Fixed to the end of a robotic elbow's shaft, this part ends the joint's travel by striking rubber pads, with 37 N m at the straight end and an estimated 50 N m at the bent end when the limp forearm falls. From the side plate's outer face, which is level with the shaft bearing's inner ring of 28.8 mm diameter, it has 9 mm of depth in a housing whose swing room reaches 47 mm from the axis and narrows to 17 mm round the hub; the shaft offers a hexagon 21 mm across flats, and a lock nut 28 mm across presses from outside at 8.5 mm. The pads lie 27 to 44 and 34 to 44 mm from the axis, and two levers are needed a year.

The worst blow, at the bent end, acts at about 39 mm: 50 / 0.039 = 1,280 N. The arm is 8 x 8 mm, so where its root fillets end, 19 mm from the axis, the stress is 1,280 x 20 / (8 x 8² / 6) = 300 MPa. 6061 aluminium would yield, so I mill the lever from 42CrMo4, which yields at about 650 MPa.

The arm reaches 46 mm, past both pads and 1 mm short of the wall. Fillets of 4.2 mm ease its roots. The hub is 33 mm across, which leaves 4.4 mm of steel at the corners of the broached hexagon.

A raised face, 28.8 mm wide and 0.5 mm high, meets only the bearing's inner ring. The lock nut can then clamp the lever hard while the arm swings clear of the plate.

CAD program (FreeCAD, mm):

```python
"""Stop lever. The shaft's axis is Y, and the side plate's outer face lies at y = 43; the arm points along X."""

import math

import FreeCAD as App
import Part
from FreeCAD import Vector

FAR_OUT = 43
LEVER_R = 46
LEVER_W = 8
LEVER_HUB_R = 16.5
LEVER_HEX = 21
LEVER_Y = (FAR_OUT + 0.5, FAR_OUT + 8.5)
FAR = Vector(0, 1, 0)


def edges_across(shape, x):
    """The edges through the lever's thickness that lie at x."""
    middle = Vector(x, sum(LEVER_Y) / 2, 0)
    return [
        e
        for e in shape.Edges
        if abs(e.CenterOfMass.x - middle.x) < 0.01 and abs(e.CenterOfMass.y - middle.y) < 0.01
    ]


def disc(d, y0, y1):
    """A cylinder along y."""
    return Part.makeCylinder(d / 2, y1 - y0, Vector(0, y0, 0), FAR)


FAR_RACE_D = 28.8  # of the far bearing's inner ring

arm = Part.makeBox(LEVER_R, LEVER_Y[1] - LEVER_Y[0], LEVER_W, Vector(0, LEVER_Y[0], -LEVER_W / 2))
lever = disc(2 * LEVER_HUB_R, *LEVER_Y).fuse(arm).removeSplitter()
lever = lever.makeFillet(4.2, edges_across(lever, math.sqrt(LEVER_HUB_R**2 - (LEVER_W / 2) ** 2)))
lever = lever.makeFillet(1, edges_across(lever, LEVER_R))
lever = lever.fuse(disc(FAR_RACE_D, FAR_OUT, LEVER_Y[0])).removeSplitter()

corner_r = LEVER_HEX / 2 / math.cos(math.pi / 6)
corners = [
    Vector(corner_r * math.cos(i * math.pi / 3), FAR_OUT, corner_r * math.sin(i * math.pi / 3))
    for i in range(6)
]
hexagon = Part.Face(Part.makePolygon(corners + corners[:1]))
lever = lever.cut(hexagon.extrude(FAR * (LEVER_Y[1] - FAR_OUT)))

result = lever
Part.show(result)
```
